The tilting head of a rotary evaporator holds a hollow spindle and the motor that turns it by belt. Design its housing. The datum is the spindle axis where the tilt axis crosses it; z runs toward the flask.

- Mounting: a 126 mm round plate, its face 78 mm behind the spindle axis.
- Bearing unit, from the condenser side: 70 mm flange seated at z = -29, 47.96 mm spigot, three M3 screws at 32.3 mm radius. The seat must be square to the axis.
- The spindle, 44 mm across, leaves on the flask side.
- Motor: 50 mm across, 26 mm long, front face at z = 1.9, axis 50.8 mm behind the spindle's. Two 25 mm standoffs at ±17 mm carry it. Allow ±1.2 mm for belt tension.
- A 7 mm lock button enters from the side at z = 17. Its guide, a bracket inside, is held by two M3 screws through the condenser-side wall, 43 mm from the spindle axis toward the button and 6 mm to either side of the button's axis.
- Glass and contents weigh 37 N, on the spindle axis.
- Surfaces are wiped with ethanol. 3,000 a year.

One stiff shell has to hold bearing unit and motor in line, and 3,000 a year pays for a die. I cast it in A380 and paint it. It is open at the back, where the mounting plate closes it, so motor and belt go in there and one straight core forms the inside.

The shape is a 126 mm barrel with two flats across the spindle, 62.5 mm apart. Motor and standoffs take 51 mm. The inside narrows with its draft from 53.5 mm at the mouth to 51.6 mm at the motor's far edge.

The walls have 1° of draft, so the bearing's flat leans. Its seat is milled square at z = -29. That wall is cast 5.5 mm thick, which leaves at least 4 mm of thread for each M3 screw. The other walls are 3 to 3.5 mm. With the bearing's wall at 5 mm, the draft would leave the cutter only 0.02 mm to take at the seat's front edge, less than castings vary, and part of the seat could stay as cast. The other 0.5 mm is on the wall's outside, so the cutter takes at least 0.52 mm all round.

The motor's screws sit in slots that give the ±1.2 mm, and lands inside, square to the spindle, seat the standoffs.

The glass puts 37 x 78 = 2,900 N·mm on the mounting. Four M4 screws take it through a 4.5 mm flange, outside the two flats, where a short hex key can reach them.

The part in build123d (millimetres):

```python
"""Head housing."""

from math import cos, radians, sin, sqrt, tan
from build123d import *

UP = (0, 0, 1)
LEFT = (-1, 0, 0)
FORE = (0, -1, 0)
CUT, CENTRE = Mode.SUBTRACT, [(0, 0)]
PITCH = {3: 0.5, 4: 0.7, 5: 0.8, 6: 1}


def polar(r, angle, about=(0, 0)):
    return about[0] + r * cos(radians(angle)), about[1] + r * sin(radians(angle))


def slope(length, angle):
    return length * tan(radians(angle))


def grid(xs, ys):
    return [(x, y) for x in xs for y in ys]


def front(y):
    """The upright plane at depth y, facing the user."""
    return Plane.XZ.offset(-y)


def facing(point, way):
    return Plane(origin=point, z_dir=way).location


def hole(at, along, d, depth, **finish):
    """A drilled hole; its finish is tap, ream or countersink."""
    return {"at": tuple(at), "along": tuple(along), "d": d, "depth": depth, **finish}


def spot(place, *point):
    return list((place * Pos(*point)).position)


def way(place, *direction):
    return list((place * Pos(*direction)).position - place.position)


WALL = 3
HEAD_R = 63
HEAD_HALF = 31
HEAD_FRONT = -40
HEAD_BACK = 78
HEAD_DRAFT = 1
FLANGE_T = 4.5
SEAT_Z, SEAT_D, SPIGOT_D, HUB_HOLE, SEAT_WALL, HEAD_WALL = -29, 71, 48, 46, 5.5, 3.5
SEAT_HALF = HEAD_HALF + 0.5  # the bearing's side stands out further, so that the cutter takes metal all round the seat
HEAD_SCREWS, SEAT_SCREWS = grid((-12, 12), (-48, 48)), [polar(32.3, a) for a in (30, 150, 270)]
MOTOR_Y = 50.8
MOTOR_FACE = 1.9
MOTOR_POSTS = (-17, 17)
MOTOR_POST_L = 25
MOTOR_SHIFT, MOTOR_SLOT, MOTOR_SEAT = 1.2, 3.4, 6.4  # the motor slides each way in slots, to tension the belt
LOCK_Z = 17
LOCK_SCREWS = grid((43,), (-6, 6))
SEAT_SIDE = Pos(0, HEAD_BACK, -SEAT_HALF) * Rot(-HEAD_DRAFT, 0, 0) * Pos(0, -HEAD_BACK, 0)  # the drafted wall


def outline(points):
    """A face through points: (x, y, R) rounds that corner, (x, y, xm, ym) arrives by an arc through (xm, ym)."""
    with BuildSketch(mode=Mode.PRIVATE) as sketch:
        with BuildLine():
            for a, b in zip(points, points[1:] + points[:1]):
                ThreePointArc(a[:2], b[2:], b[:2]) if len(b) == 4 else Line(a[:2], b[:2])
        make_face()
        for x, y, radius in (p for p in points if len(p) == 3):
            fillet(sketch.vertices().sort_by_distance((x, y, 0))[0], radius)
    face = sketch.sketch.face()
    return face if face.normal_at().Z > 0 else -face


def rect(x0, x1, y0, y1, *radius):
    return [(x0, y0, *radius), (x1, y0, *radius), (x1, y1, *radius), (x0, y1, *radius)]


def arc(r, start, end, about=(0, 0)):
    return [polar(r, start, about), (*polar(r, end, about), *polar(r, (start + end) / 2, about))]


def prism(shape, z0, z1, taper=0, plane=Plane.XY, mode=Mode.ADD):
    face = plane.offset(z0) * (outline(shape) if isinstance(shape, list) else shape)
    extrude(face if z1 > z0 else -face, abs(z1 - z0), taper=taper, mode=mode)


def posts(points, d, z0, z1, taper=0, plane=Plane.XY, mode=Mode.ADD):
    """Round bosses of diameter d at z0, narrowing by their draft toward z1."""
    h = abs(z1 - z0)
    post = Solid.make_cone(d / 2, d / 2 - slope(h, taper), h) if taper else Solid.make_cylinder(d / 2, h)
    add([facing(plane.from_local_coords((x, y, z0)), plane.z_dir * (z1 - z0)) * post for x, y in points], mode=mode)


def bores(points, d, z0, z1, taper=0, plane=Plane.XY):
    posts(points, d, z0, z1, taper, plane, CUT)


def slots(points, length, w, z0, z1, rotation=0):
    with BuildSketch(Plane.XY.offset(z0), mode=Mode.PRIVATE) as sketch, Locations(points):
        SlotCenterToCenter(length, w, rotation)
    extrude(sketch.sketch, z1 - z0, mode=CUT)


def hole_room(at, along, d, depth, tap=False, ream=False, countersink=0):
    r = d / 2
    profile = [(0, -0.5), (r, -0.5), (r, depth)]
    if countersink:
        profile[1:2] = [(countersink / 2 + 0.5, -0.5), (r, countersink / 2 - r)]
    if tap:
        r -= PITCH[d] / 2
        profile += [(r, depth), (r, depth + 3 * PITCH[d])]
    profile.append((0, profile[-1][1] + 0.6 * r))
    return facing(at, along) * Solid.revolve(Plane.XZ * Face(Wire.make_polygon(profile)), 360, Axis.Z)


def drilled(holes):
    if holes:
        add([hole_room(**h) for h in holes], mode=CUT)


MOTOR_LAND = MOTOR_FACE + MOTOR_POST_L
MOTOR_SCREWS, MOTOR_SCREW_Z = grid(MOTOR_POSTS, (MOTOR_Y,)), MOTOR_LAND + WALL
HEAD_HOLES = [*[hole((*p, SEAT_Z), UP, 3, 7, tap=True) for p in SEAT_SCREWS],
              *[hole((x, HEAD_BACK, z), FORE, 4.5, 6) for x, z in HEAD_SCREWS],
              *[hole(spot(SEAT_SIDE, *p, 0), way(SEAT_SIDE, *UP), 3.4, 7) for p in LOCK_SCREWS], hole((HEAD_R - 2, 0, LOCK_Z), LEFT, 7.2, 8)]


def head_casting():
    def section(r, low, high):
        a, b = sqrt(r**2 - low**2), sqrt(r**2 - high**2)
        face = outline([(a, low), (b, high, r, 0), (-b, high), (-a, low, -r, 0)])
        return face.fillet_2d(4, face.vertices())

    back, depth = front(HEAD_BACK), HEAD_BACK - HEAD_FRONT
    with BuildPart() as head:
        prism(section(HEAD_R, -SEAT_HALF, HEAD_HALF), 0, depth, HEAD_DRAFT, back)
        fillet(head.edges().group_by(Axis.Y)[0], 1.2)
        prism(arc(HEAD_R + 0.5, -80, 260), 0, FLANGE_T, HEAD_DRAFT, back)  # flange; its flat takes the gate
        prism(section(HEAD_R - HEAD_WALL, SEAT_WALL - SEAT_HALF, HEAD_HALF - HEAD_WALL), 0, depth - WALL, HEAD_DRAFT, back, CUT)
        fillet(head.faces().filter_by(Plane.XZ).sort_by(Axis.Y)[1].edges(), 1.2)
        for x in MOTOR_POSTS:  # square lands for the motor's spacers
            prism(rect(x - 4, x + 4, MOTOR_Y - 8, MOTOR_Y + 5), MOTOR_LAND, MOTOR_LAND + 1)
        prism(rect(-HEAD_R - 1, 6 - HEAD_R, -0.6, 0.6), depth, depth - 0.5, 10, back, CUT)  # angle mark
    return head.part


with BuildPart() as head:
    add(head_casting())
    bores(CENTRE, SEAT_D, SEAT_Z, -SEAT_HALF)
    bores(CENTRE, SPIGOT_D, SEAT_Z, 0)
    bores(CENTRE, HUB_HOLE, 0, HEAD_HALF)
    slots(MOTOR_SCREWS, 2 * MOTOR_SHIFT, MOTOR_SLOT, 0, HEAD_HALF, 90)
    slots(MOTOR_SCREWS, 2 * MOTOR_SHIFT, MOTOR_SEAT, MOTOR_SCREW_Z, HEAD_HALF, 90)
    drilled(HEAD_HOLES)

result = head.part
```
